- Back of a furnace's base: carries mains parts and sockets, and lets warm air out through gaps of at most 4 mm. 400 a year.
- Datum: centre line and bench; (x, height), mains side positive.
- It lies between heights 6 and 219 and side plates at x ±188, whose 16 mm flanges, with 2 mm inside bends, cover its edges.
- Side frames: M3 at (±180.5, 35/112/190); the flanges' M4 screws pass at (±180.5, 55/170).
- Inlet, 32.5 x 25: (145, 75), M3 at ±21. Fuse holders, M12: (130/160, 120). Snap-in switch, 22.2 x 30.2: (145, 170).
- Heat sink, 82 x 130, outside: (72, 130), M4 at ±35, ±55. Its relay, 44.5 x 57.5, bolts straight to it from inside: (77, 130).
- RJ45, 16 x 13.5: (−128, 26.4). Twin USB, 14.5 x 15.5: (−98, 27.4).
- Earth studs, M4: height 35, x 50/70/90/110.

A flat sheet with many cut-outs suits the laser: 5052-H32, 2 mm thick, anodised black, with tooth washers that bite through the oxide at the earth studs.

The side plates' flanges lie over the panel's edges, and that settles two things. The panel's own M3 screws are countersunk, or their heads would hold the flanges off; the cone is 1.9 mm deep and just fits the sheet. And the panel is 371.4 mm wide, so its edges end 2.3 mm inside the side plates and clear the 2 mm bend.

The relay's opening, 48 x 61, lets its sole lie on the heat sink with no sheet between them to hold back heat. The sink covers the opening from outside. Data sockets get 1 mm all round, as they stand on a board that is fixed elsewhere.

Warm air rises, so the 24 slots of 4 x 30 sit high, centred at heights 145 and 185 on the side away from the mains. They open 24 × 117 = 2,800 mm².

CAD program (build123d, mm):

```python
"""Rear panel. y = 0 is the outer face."""

from build123d import *

def grid(xs, ys, centre=(0, 0)):
    return [(centre[0] + x, centre[1] + y) for x in xs for y in ys]


def row(pitch, count):
    return [pitch * (k - (count - 1) / 2) for k in range(count)]


def at_y(points, y):
    return [(x, y, z) for x, z in points]


FORE = (0, -1, 0)
ON_BASE = (Align.CENTER, Align.CENTER, Align.MIN)
CLEARANCE = {3: 3.4, 4: 4.5, 5: 5.5, 6: 6.6}
SUNK_HEAD = 2.24  # times the thread size
BASE_W = 380
DECK_TOP = 225
DECK_RIM = 6
RIM_Z = DECK_TOP - DECK_RIM
PLAY = 0.3  # round panels that lie in a rebate
PANEL_R = 2
CUT_R = 0.5
SKIN_T = 2
SIDE_T = 15
SKIN_X = BASE_W / 2 - SKIN_T
SIDE_SCREW_X = SKIN_X - SIDE_T / 2
INNER_W = 2 * (SKIN_X - PLAY)
SKIN_SCREW_ZS = (55, 170)
DECK_SCREW_YS, FLOOR_SCREW_YS, REAR_SCREW_ZS, FRAME_SCREW_YS = (-55, 20, 95), (-120, -15, 90), (35, 112, 190), (-50, 65)
DECK_SCREWS, FLOOR_SCREWS, REAR_SCREWS, FRAME_SCREWS, SKIN_SCREWS = (
    grid((-SIDE_SCREW_X, SIDE_SCREW_X), v) for v in (DECK_SCREW_YS, FLOOR_SCREW_YS, REAR_SCREW_ZS, FRAME_SCREW_YS, SKIN_SCREW_ZS))
FOOT_H = 6
BOARD_T = 1.6
STANDOFF_L = 12
BOARD_Z = FOOT_H + STANDOFF_L
COMPUTER_AT = (-106, 88)
PANEL_T, MAINS_X = 2, 145
PANEL_W = INNER_W - 2 * SKIN_T
PANEL_SLOT = (4, 30)
PANEL_SLOTS = grid(row(10, 12), (145, 185), (-105, 0))
INLET_AT = (MAINS_X, 75)
INLET_CUT = (32.5, 25)
INLET_PITCH = 42
INLET_SCREWS = grid(row(INLET_PITCH, 2), (0,), INLET_AT)
FUSES = grid(row(30, 2), (120,), (MAINS_X, 0))
FUSE_HOLE_D = 12.5
SWITCH_AT, SWITCH_CUT = (MAINS_X, 170), (22.2, 30.2)
EARTH_STUDS = grid((110, 90, 70, 50), (35,))  # one wire each: inlet, deck, floor, lid
PORT_PLAY, PORTS = 1, [(-22, 16, 13.5), (8, 14.5, 15.5)]  # RJ45 and twin USB-A: x on the computer, width, height
SINK_AT = (72, 130)
SINK_HOLES = grid(row(70, 2), row(110, 2))
SSR_CUT = (48, 61)
SSR_HOLES = grid((5,), row(47.6, 2))
SSR_AT = (SINK_AT[0] + SSR_HOLES[0][0], SINK_AT[1])
SINK_SCREWS, SSR_SCREWS = ([(SINK_AT[0] + x, SINK_AT[1] + z) for x, z in points] for points in (SINK_HOLES, SSR_HOLES))


def facing(places, way):
    """A location at each place, with its z along way."""
    return [Plane(origin=place, z_dir=way).location for place in places]


def holes(places, along, d, depth):
    with Locations(*facing(places, along)):
        Cylinder(d / 2, depth, align=ON_BASE, mode=Mode.SUBTRACT)


def sunk_holes(places, along, size, depth):
    holes(places, along, CLEARANCE[size], depth)
    with Locations(*facing(places, along)):
        Cone(SUNK_HEAD * size / 2, size / 2, (SUNK_HEAD - 1) * size / 2, align=ON_BASE, mode=Mode.SUBTRACT)


with BuildPart() as panel:
    with BuildSketch(Plane.XZ):
        with Locations((0, (FOOT_H + RIM_Z - PLAY) / 2)):
            RectangleRounded(PANEL_W, RIM_Z - PLAY - FOOT_H, PANEL_R)
        with Locations(*PANEL_SLOTS):
            SlotOverall(PANEL_SLOT[1], PANEL_SLOT[0], rotation=90, mode=Mode.SUBTRACT)
        for at, cut in ((INLET_AT, INLET_CUT), (SWITCH_AT, SWITCH_CUT), (SSR_AT, SSR_CUT)):
            with Locations(at):
                RectangleRounded(*cut, CUT_R, mode=Mode.SUBTRACT)
        for x, w, h in PORTS:
            with Locations((COMPUTER_AT[0] + x, BOARD_Z + BOARD_T + h / 2)):
                RectangleRounded(w + 2 * PORT_PLAY, h + 2 * PORT_PLAY, PORT_PLAY, mode=Mode.SUBTRACT)
    extrude(amount=PANEL_T)
    sunk_holes(at_y(REAR_SCREWS, 0), FORE, 3, PANEL_T)
    holes(at_y(SKIN_SCREWS + SINK_SCREWS, 0), FORE, CLEARANCE[4], PANEL_T)
    holes(at_y(INLET_SCREWS, 0), FORE, CLEARANCE[3], PANEL_T)
    holes(at_y(FUSES, 0), FORE, FUSE_HOLE_D, PANEL_T)
    holes(at_y(EARTH_STUDS, 0), FORE, 4, PANEL_T)

result = panel.part
```
